Between the peg drawer and a card room of a games box stands a partition that guides the drawer, stops the room's sliding lid and holds a magnet for it. With x from the drawer's centreline and y forward from the rear wall's front face: the drawer's side runs at x = 19 mm; the rear wall takes the partition 2 mm deep; the plates are 30 mm apart, with housings 2 mm deep reaching y = 80; the shut lid's back is at y = 78, give or take 0.4, with a 2 x 2 mm notch in its inner back corner whose shoulder must stop at x = 22, and its 8 x 2 mm magnet is centred at x = 28.3 at mid height. The lid may be pushed home with 100 N, the card side is free to x = 35, and 2,000 a year are needed.

The magnet sets the thickness. A pocket 8.2 mm across in a 14 mm front edge leaves 2.9 mm of wood on each side. The block is mahogany, sawn to 81.4 mm, nose included, with the grain front to back and 34 mm high to enter both plates.

Its drawer side stands at x = 19.3, which gives the drawer 0.3 mm of play. The magnet's centre then falls at x = 26.3, 2 mm short of the lid's, so the pair still pulls the lid inward when it is shut.

The front edge ends at y = 77.4, 0.2 mm behind the lid's rearmost position. From it a nose 2.7 mm wide stands 2 mm forward into the lid's notch, and its side at x = 22 is the stop. At 100 N on a 1.5 mm lever it bends at 150 / (34 x 2.7² / 6) = 3.6 MPa, along the grain. The pocket is 2.2 mm deep, so the magnet lies 0.2 mm under.

CAD program (FreeCAD, mm):

```python
"""Partition.

The origin is in the middle of the front edge, at x = 26.3 and y = 77.4 in the brief, at mid height.
Here y runs to the rear, against the brief's; the drawer is on the -x side.
"""

import FreeCAD as App
import Part
from FreeCAD import Vector

ROOM_H = 30
CASE_W = 88
WALL_T, PARTITION_T = 6, 14  # each card room takes a boxed poker deck, 92 x 66 x 19
HOUSING = 2
GLUE_GAP = 0.1  # a side
SETBACK = 0.2  # of end walls and partitions behind the lids' groove
LID_T, SEAM = 4, 1
LID_PLAY = 0.4
DRAWER_PLAY = 0.3
MAGNET_D, MAGNET_T = 8, 2  # neodymium disc 8 x 2, N35; unlike poles face each other
MAGNET_SUNK = 0.2  # so that a pair never strikes
WALL_H = ROOM_H + 2 * HOUSING
REAR_Y = CASE_W / 2 - WALL_T
LID_Y = LID_T - CASE_W / 2  # back of lids and drawer front
CROSS_Y = LID_Y + LID_PLAY + SETBACK  # front of end walls and partitions
CROSS_L = REAR_Y + HOUSING - CROSS_Y
NOSE_W = SEAM - DRAWER_PLAY + HOUSING
POCKET_D, POCKET_DEPTH = MAGNET_D + 2 * GLUE_GAP, MAGNET_T + MAGNET_SUNK

partition = Part.makeBox(
    PARTITION_T, CROSS_L, WALL_H, Vector(-PARTITION_T / 2, 0, -WALL_H / 2)
)
nose = Part.makeBox(  # the nose that stops the lid
    NOSE_W, HOUSING, WALL_H, Vector(-PARTITION_T / 2, -HOUSING, -WALL_H / 2)
)
pocket = Part.makeCylinder(
    POCKET_D / 2, POCKET_DEPTH, Vector(0, 0, 0), Vector(0, 1, 0)
)

result = partition.fuse(nose).cut(pocket).removeSplitter()
Part.show(result)
```
